A snap ring on a steel post holds down an aluminium cam, which pushes up against it with 3,000 N, not always evenly round the circle. I need the piece that passes this force from cam to ring.

The post is 38 mm in diameter here. The cam's seat is the floor of a 44.5 mm counterbore, 10 mm deep; inside 41.8 mm diameter that floor is cut up by spline teeth. The snap ring is 41.1 mm outside, 1.5 mm thick, with a 3 mm gap, and has to stay inside the counterbore. Its groove will be placed to suit your thickness.

It is exposed to dust and water between -30 and 100 C. Volume: 20,000 a year.

Alone, the snap ring would press only on the ends of the spline teeth, since it is 41.1 mm across and the whole metal begins at 41.8 mm. The washer has to carry the force outward onto that solid rim.

It is therefore 44 mm across, nearly filling the counterbore, with a 38.2 mm bore that slips over the post. It is 3 mm thick, stiff enough to bridge the ring's gap and spread an uneven push. With the ring on top it takes 4.5 of the 10 mm depth.

The ring of metal is only 2.9 mm wide, narrower than it is thick, which is a poor shape for stamping. I turn it from 42CrMo4 tube, harden it against the ring's edges, and blacken it.

The part in FreeCAD (millimetres):

```python
"""Helix washer."""

import FreeCAD as App
import Part
from FreeCAD import Vector

HELIX_WASHER = (44, 38.2, 3)  # thick enough to spread a one-sided load


def ring(outside, inside, height):
    return Part.makeCylinder(outside / 2, height).cut(Part.makeCylinder(inside / 2, height))


result = ring(*HELIX_WASHER)
Part.show(result)
```
